By this handle at its tail a robotic lawn mower of up to 8.5 kg is picked up in one hand, which can pull with 120 N, straight up or backward and up at 28 degrees; positions are behind the rear axle, sideways, and up from the ground. The handle stands on a domed rear deck, 204.5 mm high at 44 mm ahead of the axle and curved fore and aft to a radius of 370 mm, which ends 145 mm behind it and has cups of 9.4 mm bore, 6.5 mm deep with 4.7 mm holes, at (16, ±18) and (70, ±18). A stop button ends 10 mm ahead of the axle, the dock's roof passes at 227 mm over the tail and its tower, 167 mm high, begins at 164 mm; the handle lives outdoors, and 50,000 are needed a year.

Fingers need a hold that is strong, out of the rain and under 227 mm. The handle is a hollow wing with 3 mm walls that rises backward to 221 mm and overhangs the deck's falling end, so a hand reaches in from behind.

Inside, a lip 3.6 mm thick hangs down at 151 mm, and the fingers hook round its rounded edge. A 120 N pull backward and up bends it with 106 N x 9 mm; over its width of some 64 mm that is about 7 MPa, without counting the two gussets behind it.

A pull of 120 N straight up levers the wing about its nose, which loads each rear screw with some 110 N. Four 8.4 mm bosses take 4.2 mm screws from below. Cheeks spread to about 140 mm across and steady it sideways.

ASA stands the sun, and moulding forms shell, lip and bosses in one piece. The roots of lip and bosses have 0.8 mm radii against cracks.

The model, in CadQuery:

```python
"""Tail wing."""

import math
import cadquery as cq

SIDES = (-1, 1)
WALL = 3  # housings
BORE_DRAFT = 0.6  # in bores and on ribs
CORNER_R = WALL / 2
ROOT_R = 0.8
FAR = 450  # reach of a cut that runs right through
ST42 = (8.4, 3.35, 4.7)
REAR_CROWN = (-44, 204.5, 370)
WING_NOSE, WING_PEAK, WING_TIP, WING_HEEL, WING_CHEEK = (-8, 213), (140, 221), (172, 211), (119, 169), (29, 194)
WING_HALF, WING_SPREAD = 30, 73
WING_BEVEL = [(140, 26.5, 221), (172, 21, 211), (140, 30.7, 216.5)]  # (x, y, z) on the facet along the top of each cheek
WING_EDGE = [(164, 26, 212), (119, 56.5, 169), (111, 61.5, 170)]  # and on the facet down its trailing edge
WING_SCREWS = [(16, 18), (70, 18)]
GRIP_X, GRIP_Z, GRIP_T = 151, 197, 3.6  # lip inside the wing, round which the fingers hook


def tan(degrees):
    return math.tan(math.radians(degrees))


def pairs(places):
    """Each (x, y) on both sides of the middle."""
    return [(x, side * y) for x, y in places for side in SIDES]


def peg(d, z0, z1, at, draft):
    """A round extrusion that has its diameter at z0 and narrows toward z1; a negative draft widens it."""
    return cq.Solid.makeCone(d / 2, d / 2 - (z1 - z0) * tan(draft), z1 - z0, cq.Vector(*at, z0), cq.Vector(0, 0, 1))


def creases(body):
    """The edges at which two faces of a solid meet in an inside corner of 25 degrees or more."""
    solid, found = body.solids().val(), []
    for edge in solid.Edges():
        faces = edge.ancestors(solid, "Face").Faces()
        if len(faces) == 2:
            middle = edge.positionAt(0.5)
            first, second = (face.normalAt(middle) for face in faces)
            if first.getAngle(second) >= math.radians(25) and solid.isInside(middle + (first - second) * 0.01):
                found.append(edge)
    return body.newObject(found)


def wing_seat(x):
    x0, top, radius = REAR_CROWN
    return round(top - radius + math.sqrt(radius**2 - (x - x0) ** 2) - 6.5, 1)


def facet(a, b, c, inset=0):
    """All that lies beyond the plane through three points, on the side from which they run anticlockwise; inset moves the plane in."""
    a, b, c = cq.Vector(*a), cq.Vector(*b), cq.Vector(*c)
    plane = cq.Plane(origin=a, normal=(b - a).cross(c - a))
    return cq.Workplane(plane).workplane(offset=-inset).rect(2 * FAR, 2 * FAR).extrude(FAR)


def facets(a, b, c, inset=0):
    """A facet on the right, and its twin on the left."""
    return [facet(a, b, c, inset), facet(*[(x, -y, z) for x, y, z in (a, c, b)], inset)]


def ridge(a, b, inset=0):
    """All that lies above the plane that runs across the mower through two points (x, z)."""
    return facet((a[0], 0, a[1]), (b[0], 0, b[1]), (b[0], 1, b[1]), inset)


def wing_body(inset=0):
    """A narrow spine, with a cheek that spreads from each side of it."""
    (nose_x, nose_z), (peak_x, peak_z), (tip_x, tip_z), (cheek_x, cheek_z) = WING_NOSE, WING_PEAK, WING_TIP, WING_CHEEK
    shoulder = (peak_x - 7, WING_HALF + 1, peak_z - 1)

    def level(inset):
        return (
            cq.Sketch()
            .rect(200 - nose_x - 2 * inset, 2 * (WING_HALF - inset))
            .vertices()
            .fillet(max(4 - inset, 0.4))
        )

    tall = peak_z + 5 - 150
    body = (
        cq.Workplane(origin=((nose_x + 200) / 2, 0, 150))
        .placeSketch(level(inset - tall * tan(3)), level(inset).moved(cq.Location(cq.Vector(0, 0, tall))))
        .loft(ruled=True)
    )
    for beyond in facets((nose_x, WING_HALF - 1, nose_z), (peak_x, WING_HALF - 1.5, peak_z), (nose_x, WING_HALF + 1, nose_z - 2), inset):  # the spine's edges are bevelled
        body = body.cut(beyond)

    x0, x1, z0, z1 = cheek_x - 40, 210, 140, shoulder[2]
    cheeks = (
        cq.Workplane(origin=((x0 + x1) / 2, 0, (z0 + z1) / 2))
        .box(x1 - x0 - 2 * inset, 220, z1 - z0 - 2 * inset)
        .cut(ridge(WING_CHEEK, (shoulder[0], shoulder[2]), inset))
    )
    body = body.union(cheeks)
    for beyond in (
        ridge(WING_NOSE, WING_PEAK, inset),
        ridge(WING_PEAK, WING_TIP, inset),
        *facets(shoulder, (tip_x - 4, WING_HALF - 4, tip_z - 1), (cheek_x, WING_SPREAD, cheek_z), inset),
        *facets(*WING_BEVEL, inset),
        *facets(*WING_EDGE, inset),
    ):
        body = body.cut(beyond)
    return body


def wing_underside():
    """The cover on which the wing stands, and the opening for the fingers behind it."""
    x, top, radius = REAR_CROWN
    cover = cq.Workplane("XZ", origin=(x, 0, top - radius)).circle(radius).extrude(FAR, both=True)
    (heel_x, heel_z), (tip_x, tip_z) = WING_HEEL, WING_TIP
    run, rise = tip_x - heel_x, tip_z - heel_z
    grip = (
        cq.Workplane("XZ")
        .polyline([(heel_x - run, heel_z - rise), (tip_x + run, tip_z + rise), (FAR, tip_z + rise), (FAR, 60), (heel_x - run, 60)])
        .close()
        .extrude(FAR, both=True)
    )
    return [cover, grip]


(nose_x, nose_z), (peak_x, peak_z) = WING_NOSE, WING_PEAK

wing = creases(wing_body()).filter(lambda edge: edge.Length() > WING_SPREAD).fillet(CORNER_R)  # where the cheeks meet the spine

# the hollow, with rounded edges
hollow = wing_body(WALL + CORNER_R).solids().shell(CORNER_R).solids().val().outerShell()
wing = wing.cut(cq.Workplane(obj=cq.Solid.makeSolid(hollow)))
for cut in wing_underside():
    wing = wing.cut(cut)

lip = (
    cq.Workplane("XZ")
    .polyline([
        (GRIP_X - GRIP_T / 2, GRIP_Z),
        (GRIP_X + GRIP_T / 2, GRIP_Z),
        (GRIP_X + GRIP_T / 2 + 0.3, peak_z),
        (GRIP_X - GRIP_T / 2 - 0.3, peak_z),
    ])
    .close()
    .extrude(WING_SPREAD, both=True)
    .edges("|Y and <Z")
    .fillet(1.7)
)
length, thick, tall = WING_TIP[0] - 5 - GRIP_X, 1.6, peak_z - GRIP_Z
spread = 2 * tall * tan(BORE_DRAFT)
for side in SIDES:
    gusset = (
        cq.Workplane(origin=(GRIP_X + length / 2, side * 11, GRIP_Z))
        .rect(length, thick)
        .workplane(offset=tall)
        .rect(length + spread, thick + spread)
        .loft(ruled=True)
        .intersect(ridge((GRIP_X, GRIP_Z + 2), WING_TIP))
    )
    lip = lip.union(gusset)
wing = wing.union(lip.intersect(wing_body(1)))

# cored bosses for thread-forming screws
for x, y in pairs(WING_SCREWS):
    tip = wing_seat(x)
    root = nose_z + (x - nose_x) * (peak_z - nose_z) / (peak_x - nose_x) - WALL + 0.6
    wing = wing.union(cq.Workplane(obj=peg(ST42[0], tip, root, (x, y), -BORE_DRAFT)))
    wing = wing.cut(cq.Workplane(obj=peg(ST42[1], tip, root - 0.8, (x, y), BORE_DRAFT)))

wing = (
    creases(wing)
    .filter(lambda edge: edge.positionAt(0.5).x > GRIP_X - GRIP_T or edge.IsClosed() and edge.Length() > math.pi * ST42[0])
    .fillet(ROOT_R)  # roots of the lip and the bosses
)

result = wing
```
